The right flank of a mower's floating body, between drive wheel and front bumper, needs a panel that keeps feet away from the blades. The origin is on the lawn under the drive axle, x forward, y left, z up. The shell above offers three bosses for 4.2 mm thread-forming screws, facing down, at (168, -206, 246), (290, -222, 186) and (350, -219, 181). Its lower edge falls from z 185 at x 200 to z 162 at x 400. The bumper begins at about x 391 at the hem, x 414 at z 146 and x 402 at the top. The outside continues the body's surface, about 294 mm from the middle at x 135 and 283 at x 386.

The wheel, 250 mm across, reaches out to y -272, and the body floats 10 mm round it. The hem should clear the lawn by 55 to 70 mm. Expect sun, water jets and knocks from shoes. 10,000 a year.

Sun and colour match point to ASA, and the curved shape and the number to injection moulding. The wall is 3 mm throughout, with 1.5 mm radii in its inside corners.

The top turns inward as a flange under the shell's edge, with a 0.8 mm seam. This hides the joint and stiffens the long upper edge. From the flange three hollow seats, 19 mm across at the top, rise to the shell's bosses. The rear one stands about 60 mm high, because the shell's boss is that far up there. The screws go in from below, so none shows on the flank.

The hem runs 60 to 69 mm above the lawn, highest at its rear corner. The rear edge leans with the wheel arch, and when the body moves back, the wall passes outside the tread. How it takes a hard kick is still to be tested.

The part in CadQuery (millimetres):

```python
"""Right skirt."""

import math
import cadquery as cq

FINE_DRAFT = 0.6
CORNER = 1.5
FAR = 600  # beyond any piece
WALL = 3
SEAM = 0.8
BODY_CAGE = [
    [(-214, 28, 40), (-254, 36, 106), (-258, 36, 142), (-247, 33, 164), (-246, 32, 195), (-244, 31, 225), (-228, 29, 233), (-205, 26, 244), (-175, 14, 255), (-140, 0, 265)],
    [(-209, 85, 40), (-248, 105, 105), (-252, 105, 142), (-241, 96, 164), (-240, 92, 195), (-238, 89, 225), (-223, 83, 233), (-203, 72, 244), (-173, 36, 255), (-137, 0, 265)],
    [(-200, 125, 40), (-237, 152, 103), (-241, 152, 142), (-234, 140, 164), (-233, 133, 195), (-231, 128, 224), (-218, 120, 233), (-199, 103, 244), (-169, 51, 256), (-134, 0, 266)],
    [(-194, 152, 40), (-228, 175, 99), (-232, 176, 142), (-225, 161, 164), (-223, 153, 195), (-221, 148, 226), (-206, 144, 237), (-190, 125, 247), (-162, 62, 258), (-130, 0, 267)],
    [(-182, 200, 40), (-198, 214, 88), (-201, 216, 142), (-192, 195, 165), (-190, 188, 198), (-184, 180, 236), (-176, 167, 248), (-168, 143, 252), (-145, 72, 262), (-120, 0, 268)],
    [(-138, 246, 40), (-142, 255, 82), (-143, 258, 143), (-139, 235, 166), (-136, 229, 203), (-134, 217, 251), (-134, 190, 265), (-130, 148, 262), (-115, 76, 268), (-100, 0, 271)],
    [(-68, 280, 40), (-68, 282, 80), (-68, 281, 146), (-68, 275, 170), (-68, 271, 225), (-68, 260, 279), (-68, 203, 295), (-68, 153, 273), (-68, 76, 275), (-68, 0, 275)],
    [(-4, 291, 40), (-4, 290, 78), (-4, 281, 150), (-4, 275, 175), (-4, 271, 228), (-4, 264, 282), (-4, 204, 300), (-4, 157, 277), (-4, 74, 278), (-4, 0, 278)],
    [(62, 295, 40), (62, 294, 77), (62, 279, 153), (62, 272, 178), (62, 268, 230), (62, 261, 280), (62, 203, 295), (62, 158, 277), (62, 72, 279), (62, 0, 279)],
    [(135, 295, 40), (135, 294, 76), (138, 277, 156), (140, 249, 176), (140, 244, 225), (140, 233, 266), (140, 196, 275), (140, 156, 272), (140, 71, 276), (140, 0, 276)],
    [(185, 294, 40), (185, 293, 75), (205, 277, 154), (190, 231, 179), (200, 222, 222), (198, 211, 257), (196, 182, 263), (195, 146, 266), (195, 70, 270), (195, 0, 270)],
    [(212, 293, 40), (212, 292, 74), (246, 277, 151), (215, 231, 178), (232, 212, 224), (230, 199, 252), (230, 170, 257), (230, 138, 261), (230, 70, 266), (230, 0, 266)],
    [(236, 293, 40), (236, 292, 74), (262, 285, 147), (250, 257, 166), (268, 250, 202), (270, 209, 243), (270, 172, 250), (270, 135, 255), (270, 70, 261), (270, 0, 261)],
    [(320, 290, 40), (320, 289, 72), (320, 284, 146), (318, 256, 162), (318, 250, 199), (318, 207, 234), (318, 168, 242), (318, 130, 248), (318, 68, 254), (318, 0, 254)],
    [(386, 284, 40), (386, 283, 70), (379, 277, 145), (373, 250, 158), (369, 244, 194), (360, 200, 223), (353, 161, 233), (349, 125, 240), (345, 63, 248), (340, 0, 250)],
    [(432, 266, 40), (431, 265, 69), (417, 262, 144), (408, 237, 156), (403, 231, 191), (389, 190, 215), (379, 153, 227), (372, 118, 235), (365, 57, 243), (350, 0, 248)],
    [(470, 237, 40), (469, 236, 68), (450, 232, 143), (438, 210, 155), (434, 206, 189), (413, 172, 208), (399, 139, 221), (388, 106, 230), (376, 49, 240), (356, 0, 246)],
    [(498, 194, 40), (497, 194, 67), (476, 183, 142), (463, 169, 154), (459, 166, 188), (434, 141, 204), (416, 116, 217), (402, 88, 227), (384, 39, 238), (360, 0, 245)],
    [(513, 122, 40), (512, 122, 66), (493, 112, 141), (479, 105, 154), (476, 103, 188), (448, 90, 205), (428, 74, 218), (410, 56, 228), (390, 24, 237), (363, 0, 244)],
    [(520, 40, 40), (519, 40, 66), (498, 38, 141), (485, 36, 154), (482, 35, 188), (452, 30, 207), (431, 25, 218), (414, 19, 227), (393, 9, 236), (366, 0, 243)],
]
BODY_BLENDS = [(0, 0.1), (0.05, 0.08), (0.22, 0.08), (0.05, 0.2), (0.15, 0.15), (0.15, 0.2), (0.25, 0.2), (0.15, 0.3), (0.3, 0)]
BODY_SOFT = [0] * 12 + [0.2, 0.6, 1, 1, 1, 1, 1, 1]
BELT_LINE = [(139, 182), (203, 186, 70), (257, 172, 90), (403, 162, 300), (FAR, 159)]
HEM_LINE = [(60, 130), (121, 66, 10), (FAR, 55)]
SKIRT_BACK = [(141, 280), (138, 148, 120), (112, 45)]
SKIRT_SPLIT = [(391, 279, 63), (402, 237, 162), (414, 260, 146)]  # three points (x, y, z) of the joint with the bumper
CLEAR = 4.6
BELT_FLANGE = [(120, 186), (300, 205, 100), (385, 194, 60), (430, 129.5), (430, 60)]
SKIRT_SCREWS = [(168, 206, 246), (290, 222, 186), (350, 219, 181)]


def both(half):
    """The whole outline of a left half (a, y, radius)."""
    return [*half, *((p[0], -p[1], *p[2:]) for p in reversed(half))]


def outline(points, grow=0.0):
    """A closed wire through corners (u, v) or (u, v, radius), set out by grow."""
    spots = [cq.Vector(*p[:2]) for p in points]
    hand = math.copysign(1, sum(a.cross(b).z for a, b in zip(spots, spots[1:] + spots[:1])))
    ends, edges = [], []
    for k, corner in enumerate(points):
        come = (spots[k] - spots[k - 1]).normalized()
        go = (spots[(k + 1) % len(spots)] - spots[k]).normalized()
        turn = math.atan2(come.cross(go).z, come.dot(go))
        tip = spots[k] + cq.Vector((come + go).y, -(come + go).x) * (hand * grow / (1 + come.dot(go)))
        if len(corner) > 2 and corner[2]:
            radius = max(corner[2] + grow * hand * math.copysign(1, turn), 0.4)
            leg = radius * math.tan(abs(turn) / 2)
            ends.append((tip - come * leg, tip + go * leg))
            edges.append([cq.Edge.makeTangentArc(ends[-1][0], come, ends[-1][1])])
        else:
            ends.append((tip, tip))
            edges.append([])
    return cq.Wire.assembleEdges(
        [e for k, arc in enumerate(edges) for e in (*arc, cq.Edge.makeLine(ends[k][1], ends[(k + 1) % len(ends)][0]))]
    )


def prism(points, start, end, grow=0.0, lean=0.0, plane=cq.Plane.XY()):
    """The outline, set out by grow, drawn from start to end along the plane's normal; it narrows on the way by lean degrees."""
    first = outline(points, grow).moved(cq.Location((0, 0, start)))
    if lean:
        shrink = abs(end - start) * math.tan(math.radians(lean))
        last = outline(points, grow - shrink).moved(cq.Location((0, 0, end)))
        solid = cq.Solid.makeLoft([first, last], True)
    else:
        solid = cq.Solid.extrudeLinear(first, [], cq.Vector(0, 0, end - start))
    return solid.moved(cq.Location(plane))


def side_cut(points, grow=0.0, half=FAR):
    """An outline (x, z) drawn right across the mower."""
    return prism(points, -half, half, grow, plane=cq.Plane.XZ())


def level(line, x):
    """The height of a seam at x."""
    a, b = next((a, b) for a, b in zip(line, line[1:]) if a[0] <= x <= b[0])
    return a[1] + (b[1] - a[1]) * (x - a[0]) / (b[0] - a[0])


def inside_corners(part):
    """The edges at which two faces meet in a sharp inside corner."""
    found = []
    for edge in part.Edges():
        faces = edge.ancestors(part, "Face").Faces()
        if len(faces) == 2:
            middle = edge.positionAt(0.5)
            a, b = (face.normalAt(middle) for face in faces)
            if math.degrees(a.getAngle(b)) > 40 and part.isInside(middle + (a - b) * 0.05):
                found.append(edge)
    return found


def cage_points(cage, depth):
    """The cage, closed at both ends on the middle plane and moved inward by depth."""
    net = [[cq.Vector(*p) for p in station] for station in cage]
    net = [
        [cq.Vector(p.x - 2 * (p.y == 0), 0, p.z) for p in net[0]],
        *net,
        [cq.Vector(p.x + 2 * (p.y == 0), 0, p.z) for p in net[-1]],
    ]
    moved = []
    for i, station in enumerate(net):
        before, after, row = net[max(i - 1, 0)], net[min(i + 1, len(net) - 1)], []
        for j, p in enumerate(station):
            k = min(j, len(station) - 2)
            along = (after[k] - before[k]).normalized()
            a, b = (along.cross(station[n + 1] - station[n]).normalized() for n in (max(j - 1, 0), k))
            way = (a + b) * (1 / (1 + a.dot(b)))
            row.append(p + cq.Vector(way.x, way.y * (p.y != 0), way.z * (j > 0)) * depth)
        moved.append(row)
    return moved


def patch(poles):
    """A smooth face over three rows of two or three poles."""
    columns = [list(column) for column in zip(*poles)]
    face = cq.Face.makeRuledSurface(cq.Edge.makeBezier(columns[0]), cq.Edge.makeBezier(columns[-1]))
    if len(columns) == 2:
        return face
    surface = face._geomAdaptor()
    surface.IncreaseDegree(2, 2)
    for i, row in enumerate(poles, 1):
        for j, p in enumerate(row, 1):
            surface.SetPole(i, j, p.toPnt())
    return face.trim(0.0, 1.0, 0.0, 1.0)


def mound(depth=0.0):
    """A symmetric solid on a flat foot, skinned with smooth patches over its cage; with depth, what lies that far under its skin."""
    stations = []
    for row, melt in zip(cage_points(BODY_CAGE, depth), [BODY_SOFT[0], *BODY_SOFT, BODY_SOFT[-1]]):
        shares = [[s + (0.46 - s) * melt * (s > 0 and k > 3) for s in pair] for k, pair in enumerate(BODY_BLENDS)]
        flats = [(a + (b - a) * s, b + (a - b) * t) for a, b, (s, t) in zip(row, row[1:], shares)]
        bends = [(one[1], corner, other[0]) for one, corner, other in zip(flats, row[1:], flats[1:])]
        stations.append(flats + bends)
    faces, foot, last = [], [], len(stations) - 2
    for i in range(1, last + 1):
        for span, (a, b, c) in enumerate(zip(*stations[i - 1:i + 2])):
            poles = [
                [p if i == 1 else (p + q) * 0.5 for p, q in zip(a, b)],
                list(b),
                [p if i == last else (p + q) * 0.5 for p, q in zip(c, b)],
            ]
            for net in (poles, [[cq.Vector(p.x, -p.y, p.z) for p in row] for row in poles]):
                faces.append(patch(net))
                if span == 0:
                    foot.append(cq.Edge.makeBezier([row[0] for row in net]))
    faces.append(cq.Face.makeFromWires(cq.Wire.assembleEdges(foot)))
    return cq.Solid.makeSolid(cq.Shell.makeShell(faces)).fix()


def above(line, grow=0.0):
    """All that lies over a seam."""
    return side_cut([*line, (line[-1][0], FAR), (line[0][0], FAR)], grow)


def below(line, grow=0.0):
    return side_cut([*line, (line[-1][0], 0), (line[0][0], 0)], grow)


def skin(depth, box):
    """The body's mound within a box (x0, x1, y0, y1, z0), which grows with the depth."""
    x0, x1, y0, y1, z0 = box
    block = cq.Solid.makeBox(x1 - x0 + 2 * depth, y1 - y0 + 2 * depth, FAR, cq.Vector(x0 - depth, y0 - depth, z0 - depth))
    return cq.Workplane(obj=mound(depth)).intersect(block)


def tower(at, d, top, depth, start=150, lean=4):
    """A seat that rises from the deck or a flange, d across at its top."""
    long = top - depth - start
    radius = d / 2 - depth
    cone = cq.Solid.makeCone(radius, radius + long * math.tan(math.radians(lean)), long)
    return cone.moved(cq.Location(cq.Plane((at[0], at[1], top - depth), (1, 0.4, 0), (0, 0, -1))))


SKIRT_BOX = (102, 425, 170, 400, 48)


def belt_form(depth):
    """The skirt ends in a flange under the shell."""
    line = [(100, BELT_LINE[0][1] - 2), *BELT_LINE[1:]]
    form = skin(depth, SKIRT_BOX).intersect(below(line, -SEAM - depth))
    for p in SKIRT_SCREWS:
        form = form.union(tower(p, 19, p[2], depth, level(line, p[0]) - 8, 2))
    return form


def belt_window(z=165, lean=FINE_DRAFT):
    """All that lies within the flange, seen from above; it widens upward."""
    points = both([(90, BELT_FLANGE[0][1]), *BELT_FLANGE[1:]])
    return prism(points, -10, 360, -(z + 10) * math.tan(math.radians(lean)), -lean)


def skirt_zone():
    zone = side_cut([*SKIRT_BACK, (FAR, SKIRT_BACK[-1][1]), (FAR, SKIRT_BACK[0][1])])
    return cq.Workplane(obj=zone).cut(belt_window())


def past_split():
    """All that lies ahead of the joint between the skirt and the bumper, with half the seam."""
    a, b, c = (cq.Vector(*p) for p in SKIRT_SPLIT)
    normal = (c - a).cross(b - a).normalized()
    return (
        cq.Workplane(cq.Plane(c, c - a, normal))
        .workplane(offset=-SEAM / 2)
        .rect(900, 900)
        .extrude(500 + SEAM / 2)
    )


def make_left_skirt():
    zone = skirt_zone().intersect(above(HEM_LINE)).cut(past_split())
    skirt = belt_form(0).intersect(zone).cut(belt_form(WALL)).solids()
    skirt = skirt.newObject(inside_corners(skirt.val())).fillet(CORNER)
    for x, y, z in SKIRT_SCREWS:
        skirt = skirt.cut(cq.Workplane("XY", origin=(x, y, z - 5)).circle(CLEAR / 2).extrude(6))
    return skirt


result = make_left_skirt().mirror("XZ")
```
